The bath needs a see-through cover that keeps steam in and condensate off the samples. Datum: tank axis x = y = 0, bench z = 0, front −y.

It rests on the tank's rim, top at z = 198, 325 × 176 outside. The mouth is 302 × 152, corners R42. A 12 mm probe must stand in the water at the front with the cover shut.

It swings 90° about an axis at y = 97, z = 210, under a shelf at z = 450. The hinge leaf has a land at 45° with two M4 screws at x = ±39, y = 55, z = 245. The handle takes two M4 screws at x = ±64, y = 0, z = 293. Handle and leaf weigh 0.2 kg together, and opening may take no more than 5 N at the handle. A finger under either front corner should lift it too.

Expect steam near 100 °C and washing with mild soap. We make 3,000 a year.

Water hanging from a flat lid drips on the samples, so I make the cover a gable with 45° slopes. Condensate runs down inside to a lip that hangs 6 mm into the mouth and drips about 10 mm from the tank's wall. Drops can still fall further in from the ridge, flat for about 10 mm, from the screw heads, and from the recess behind the probe.

It is vacuum formed from 4 mm clear polycarbonate, then routed and drilled. Acrylic would be close to softening in this steam, and an injection mould this deep costs far more than a forming tool. The walls lean at least 4° to leave the tool.

The sheet thins to about 2.15 mm on average. Some 1,000 cm² of it weighs 0.26 kg, so cover, handle and leaf come to about 4.5 N, under the limit even if lifted straight up.

A notch 28 mm wide leaves 22 mm inside the mouth for the probe. Fins at the front corners reach 12.5 mm past the rim for a finger. Open, the front edge stands at z = 393.

The model, in FreeCAD:

```python
"""Cover."""

import FreeCAD as App
import Part
from FreeCAD import Vector
from math import radians, sin, sqrt, tan

RIM_Z = 198
RIM_L = 325
RIM_W = 176
CLEAR_M4 = 4.5
COVER_T, COVER_X, COVER_Y, COVER_CORNER = 2.15, 160, 86, 12  # formed from 4 mm sheet, which thins unevenly; the wall is its mean
FIN_X, FIN_L, FIN_RUN = 175, 33, 15
GUTTER_X, GUTTER_Y, GUTTER_CUT, GUTTER_DEPTH, GUTTER_TAPER = 147.5, 72, 25.5, 6, 20
GUTTER_Z = RIM_Z + COVER_T - GUTTER_DEPTH
DOME_FOOT, DOME_HEAD = (137, 64, 18), (120, 57, 16)  # half length, half width and cut corner
RIDGE_Z, RIDGE_Y, DOME_EDGE = 293, 7, 5
RECESS_FOOT, RECESS_HEAD = (21, -39), (37, -21)  # half width and back wall
NOTCH_W, NOTCH_Y = 28, -54
HANDLE_X = 64
LEAF_SCREW_X, LEAF_SCREW_Y = 39, 55
ROOF = App.Placement(Vector(0, LEAF_SCREW_Y, RIDGE_Z + RIDGE_Y - LEAF_SCREW_Y), App.Rotation(Vector(1, 0, 0), -45))  # the rear slope


def octagon(x, front, rear, cut, out=0):
    """The corners of a rectangle with cut corners, grown by out."""
    x, front, rear, cut = x + out, front - out, rear + out, cut + out * (2 - sqrt(2))
    right = [(x - cut, front), (x, front + cut), (x, rear - cut), (x - cut, rear)]
    return right + [(-u, v) for u, v in reversed(right)]


def rounded(points, radii, z):
    """A closed wire at height z, with a radius for each corner."""
    points = [Vector(x, y, z) for x, y in points]
    arcs = []
    for i, (p, r) in enumerate(zip(points, radii)):
        a = (points[i - 1] - p).normalize()
        b = (points[(i + 1) % len(points)] - p).normalize()
        half = a.getAngle(b) / 2
        middle = p + (a + b).normalize() * (r / sin(half) - r)
        arcs.append((p + a * (r / tan(half)), middle, p + b * (r / tan(half))))
    edges = []
    for i, arc in enumerate(arcs):
        edges.append(Part.Arc(*arc).toShape())
        edges.append(Part.makeLine(arc[2], arcs[(i + 1) % len(arcs)][0]))
    return Part.Wire(edges)


def level(part, z):
    return [e for e in part.Edges if all(abs(v.Z - z) < 1e-3 for v in e.Vertexes)]


def cover_form(inset):
    """All that lies under the cover's outer face, or under a face inset from it."""
    flange, gutter = RIM_Z + COVER_T - inset, GUTTER_Z - inset

    sections = []
    for z, (x, y, cut) in ((GUTTER_Z, DOME_FOOT), (RIDGE_Z, DOME_HEAD)):
        points = [Vector(u, v, z - inset) for u, v in octagon(x, -y, y, cut, -inset)]
        sections.append(Part.makePolygon(points + points[:1]))
    dome = Part.makeLoft(sections, True, True)
    apex = RIDGE_Z + RIDGE_Y - inset * sqrt(2)  # the gable, at 45 degrees
    gable = Part.makePolygon([
        Vector(-RIM_L, 0, apex),
        Vector(-RIM_L, -RIM_W, apex - RIM_W),
        Vector(-RIM_L, RIM_W, apex - RIM_W),
        Vector(-RIM_L, 0, apex),
    ])
    dome = dome.common(Part.Face(gable).extrude(Vector(2 * RIM_L, 0, 0)))
    upper = [e for e in dome.Edges if any(abs(v.Z - gutter) > 1e-3 for v in e.Vertexes)]
    dome = dome.makeFillet(DOME_EDGE - inset, upper)

    sections = []
    for z, (x, y) in ((GUTTER_Z, RECESS_FOOT), (RIDGE_Z, RECESS_HEAD)):
        x, front, back = x + inset, y - COVER_Y - inset, y + inset
        corners = [(-x, front), (x, front), (x, back), (-x, back)]
        sections.append(rounded(corners, [DOME_EDGE + inset] * 4, z - inset))
    dome = dome.cut(Part.makeLoft(sections, True, True))
    # the rim of the recess, up the front wall and around on the front slope
    rim = [
        e for e in dome.Edges
        if all(abs(v.X) < 40 for v in e.Vertexes)
        and (min(v.Z for v in e.Vertexes) > gutter + 1 or e.CenterOfMass.y < -57)
    ]
    dome = dome.makeFillet(DOME_EDGE - 1 - inset, rim)

    length, width, height = 2 * FIN_X + 20, 2 * COVER_Y + 20, 20 - inset
    form = Part.makeBox(length, width, height, Vector(-length / 2, -width / 2, flange - height))
    mouth = []
    for depth in (0, GUTTER_DEPTH):
        out = 0.7 * inset - depth * tan(radians(GUTTER_TAPER))
        corners = octagon(GUTTER_X, -GUTTER_Y, GUTTER_Y, GUTTER_CUT, out)
        mouth.append(rounded(corners, [8 + out] * 8, flange - depth))
    form = form.cut(Part.makeLoft(mouth, True, True))
    form = form.fuse(dome).removeSplitter()
    form = form.makeFillet(2 + inset, level(form, gutter))
    lip = [e for e in level(form, flange) if abs(e.CenterOfMass.x) < FIN_X and abs(e.CenterOfMass.y) < COVER_Y]
    return form.makeFillet(DOME_EDGE - 1 - inset, lip)


def cover_outline():
    """The flange with its two fins and the thermometer notch."""
    right = [(NOTCH_W / 2, NOTCH_Y), (NOTCH_W / 2, -COVER_Y), (FIN_X, -COVER_Y), (FIN_X, FIN_L - COVER_Y), (COVER_X, FIN_L + FIN_RUN - COVER_Y), (COVER_X, COVER_Y)]
    radii = [5] + [COVER_CORNER] * 5
    return Part.Face(rounded(right + [(-x, y) for x, y in reversed(right)], radii + radii[::-1], 0))


cover = cover_form(0).cut(cover_form(COVER_T))
cover = cover.common(cover_outline().extrude(Vector(0, 0, 2 * RIDGE_Z)))

drill = Part.makeCylinder(CLEAR_M4 / 2, 4 * COVER_T, Vector(0, 0, -2 * COVER_T))
for s in (-1, 1):
    cover = cover.cut(drill.translated(Vector(s * HANDLE_X, 0, RIDGE_Z)))
    cover = cover.cut(drill.translated(Vector(s * LEAF_SCREW_X, 0, 0)).transformed(ROOF.toMatrix()))

result = cover
Part.show(result)
```
